This piece closes the cabinet front above the door opening of a laboratory refrigerator, between the two side panels. Heights are from the floor, depths from the cabinet's front face.

The side panels' front flanges end 277 mm either side of the centre. The roof sheet's underside is at 1814, starting 2 mm behind the front. The liner's flat front edge reaches up to 1793 and sits directly behind the piece. The door's top seal has a 9 mm magnet strip centred at 1795, which must cling to this piece over its full width. A 4.76 mm warm-gas tube runs behind at 1801 and has to heat the face against dew. Foam poured behind bonds everything; the only service load is the magnets' pull, a few newtons along this edge. The face is visible and gets wiped with ethanol. 3,000 a year.

The magnet needs steel and the warm tube needs a thin face, so the rail is 0.6 mm DC01, laser cut, bent once and powder coated.

It is an angle 554 mm long, which fills the space between the side flanges. The face runs from 1789 to 1814 mm. Its lower edge laps the liner by 4 mm and lies 1.5 mm below the magnet strip, so the full 9 mm of magnet is over steel.

The top leg runs 20 mm back under the roof. It gives the foam a surface to grip and keeps the long thin face straight before foaming. The inside bend radius is 1.2 mm, twice the thickness. The rail has no holes, as the foam alone holds it.

The part in OpenSCAD (millimetres):

```openscad
// Upper rail.

$fn = 96;

ROOF_Z = 1815;
SKIN = 0.6;
SKIN_R = 1.2;
RAIL_X = 277;
TOP_RAIL_Z = 1789;
ROOF_T = 1;
RAIL_Y = 20;

// Points of an arc about c, from angle a to angle b.
function arc(c, r, a, b) =
    let (n = ceil(abs(b - a) * $fn / 360))
    [for (i = [0 : n]) c + r * [cos(a + (b - a) * i / n), sin(a + (b - a) * i / n)]];

// Bent sheet: up from z = bottom, then along +y under z = top; r is the inside radius.
module folded(bottom, top, width, t, r, length) {
    bend = [r + t, top - r - t];
    rotate([90, 0, 90])
        linear_extrude(length)
            polygon(concat(
                [[0, bottom]],
                arc(bend, r + t, 180, 90),
                [[width, top], [width, top - t]],
                arc(bend, r, 90, 180),
                [[t, bottom]]
            ));
}

translate([-RAIL_X, 0, 0])
    folded(TOP_RAIL_Z, ROOF_Z - ROOF_T, RAIL_Y, SKIN, SKIN_R, 2 * RAIL_X);
```
